This part joins a lift to the hoop that carries four wafer fingers, inside a vacuum chamber.

- Datum: the top face of the lift's cap, on the lift's axis; x points away from the chamber's axis, which lies at x -148.
- Cap: 46 mm across, with three M4 on radius 15 mm (at 0°, 120°, 240°) and two 3 mm dowels at y ±17, standing 5 mm proud. A bellows of the same diameter hangs below it.
- Hoop: a flat ring, radius 108 to 120 mm about the chamber's axis, its top face 16 mm below the datum. Two M4 screws come up through it at x -34, y ±7.
- Above: a hot disc of 122 mm radius about the chamber's axis, its underside 16 mm over the datum. The lift rises 14 mm towards it.
- Side walls at y ±25, and a round end of radius 25 mm about the lift.
- Load: 0.22 kg, centred on the chamber's axis. The fingertips must stand level.
- Fluorine plasma; 150 a year.

With the lift up, only 2 mm remain between the cap's level and the hot disc. Whatever lies under the disc must therefore be almost flush with the cap, and the strength has to go elsewhere.

The bracket is milled from 6061-T6 and hard anodised against the plasma. Its 5 mm thick pad begins 125 mm from the chamber's axis, 3 mm outside the disc's rim. The riser, which does reach under the disc, stands only 1 mm above the datum and keeps 1 mm of air at the top of the stroke.

The riser drops 16 mm to the hoop beside the bellows. A 49 mm bore hollows it out and leaves 1.5 mm round the folds. In the middle, pad and riser are joined by a 1 mm web, but on both sides the full riser runs under the pad and carries the load. That is only 2.2 N x 148 mm = 0.32 N m.

Pad seat and riser foot are cut from below in one set-up, which keeps the hoop level. The riser's two M4 holes are 9 mm deep.

CAD program (build123d, mm):

```python
"""Hoop bracket. A pad on the bellows cap, and a riser beside the bellows that stays under the susceptor's rim."""

from math import cos, radians, sin
from build123d import *

CLEAR = {3: 3.4, 4: 4.5, 5: 5.5, 6: 6.6}
ARM_Z = 41
DOWEL_HOLE = 3.05
CAP_PIN_R = 17
HOOP_Z = 19
HOOP_T = 6
HOOP_IN = 108
HOOP_TAB_T = 5
HOOP_WEB_T = 1
HOOP_SCREWS, HOOP_BRACKET_W, HOOP_RISER_X = [(114, -7), (114, 7)], 44, -14
LIFT_R = 148
CAP_SCREW_R = 15
BELLOWS_OUT = 46
ADD, CUT = Mode.ADD, Mode.SUBTRACT
CENTRE = [(0, 0)]


def polar(r, angle):
    return (r * cos(radians(angle)), r * sin(radians(angle)))


def circle_of(r, count, start=0):
    return [polar(r, start + 360 * k / count) for k in range(count)]


def outline(corners):
    """A polygon; a third number rounds that corner."""
    with BuildSketch() as shape:
        with BuildLine():
            Polyline(*[c[:2] for c in corners], close=True)
        make_face()
        for x, y, r in (c for c in corners if len(c) == 3):
            fillet(shape.vertices().sort_by_distance((x, y, 0))[0], r)
    return shape.sketch


def slab(sketch, z0, z1, mode=ADD, plane=Plane.XY):
    """Extrudes a sketch between two heights over a plane."""
    extrude(plane.offset(z0) * sketch, z1 - z0, dir=plane.z_dir, mode=mode)


def rod(d, z0, z1, at=CENTRE, mode=ADD):
    with Locations(*[(x, y, (z0 + z1) / 2) for x, y, *_ in at]):
        Cylinder(d / 2, z1 - z0, mode=mode)


def bore(d, z0, z1, at=CENTRE):
    rod(d, z0, z1, at, CUT)


CAP_PINS = circle_of(CAP_PIN_R, 2, 90)
CAP_SCREWS = circle_of(CAP_SCREW_R, 3)

inner, foot, half = HOOP_IN + 1 - LIFT_R, HOOP_Z + HOOP_T - ARM_Z, HOOP_BRACKET_W / 2
with BuildPart() as bracket:
    slab(outline([(inner, -half, 4), (HOOP_RISER_X, -half), (HOOP_RISER_X, half), (inner, half, 4)]), foot, HOOP_WEB_T)
    bore(BELLOWS_OUT + 3, foot, 0)
    slab(outline([(-BELLOWS_OUT / 2, -half), (half, -half, half - 1), (half, half, half - 1), (-BELLOWS_OUT / 2, half)]), 0, HOOP_TAB_T)
    bore(CLEAR[4], 0, HOOP_TAB_T, CAP_SCREWS)
    bore(DOWEL_HOLE, 0, HOOP_TAB_T, CAP_PINS)
    bore(4, foot, foot + 9, [(x - LIFT_R, y) for x, y in HOOP_SCREWS])

result = bracket.part
```
